Two hydraulic cylinders lift the tool of a mine-clearing vehicle. They lie side by side in an open trough in its bow, and their rear eyes share one cross pin. Design what holds the pin on each side of each eye.

Datum: the pin's axis. The trough's upright back wall is 55.3 mm behind it and the floor 375.5 mm below it; both can be welded to. The pin is 34.92 mm thick. Its head is held by two M8 screws, 28.5 mm above and below the axis.

An eye is 35 mm wide with 3 mm of play each side. From 52 mm ahead of the pin the cylinder is 75 mm in diameter, and it swings from 3° to 23° below horizontal. Each cylinder pulls 39 kN and pushes 65 kN at most. 48 a year.

Half a cylinder's force comes to each plate: 20 kN forward or 33 kN back. I use 15.9 mm S355, plasma-cut. In push the pin bears with 33,000 / (35 x 15.9) = 59 MPa.

The cylinder is thicker than the 41 mm between two plates, so the front edge must stay behind it. It runs about 35 mm ahead of the pin's axis, and at 23° the barrel still clears it by some 5 mm. That leaves 17 mm of steel in front of the hole, which shears at 20,000 / (2 x 17 x 15.9) = 37 MPa.

The plate is welded to the back wall over 475 mm, from the floor to 100 mm above the pin, so the pull spreads along a tall seam. Below the pin it widens to a foot 195 mm long on the floor, which steadies it and takes the downward part of the pull.

All four plates have the M8 holes, so there is one shape to cut. The pin's holes are drilled in line after welding, because heat would shift them.

The part in CadQuery (millimetres):

```python
"""Cylinder lug, drawn from the vehicle's origin: x forward, y up, thickness along z. The pin's axis is at x 1188, y 1510."""

import cadquery as cq

T10 = 9.53
T13 = 12.7
T16 = 15.88

SPONSON_Z = 1125
SHELF_Z = SPONSON_Z + T10
TROUGH_X = 1120
RAM_FOOT = (1188, 1510)
RAM_PIN = 35

x, z = RAM_FOOT

result = (
    cq.Workplane("XY")
    .polyline([
        (TROUGH_X + T13, SHELF_Z),
        (x + 140, SHELF_Z),
        (x + 27, z - 80),
        (x + 39, z + 40),
        (TROUGH_X + T13, z + 100),
    ])
    .close()
    .extrude(T16)
    .edges("|Z")
    .edges(cq.selectors.NearestToPointSelector((x + 39, z + 40, T16 / 2)))
    .fillet(25)
    .faces(">Z")
    .workplane(origin=(x, z, 0))
    .hole(RAM_PIN)
    .polarArray((RAM_PIN + 22) / 2, 90, 360, 2)
    .hole(8)
)
```
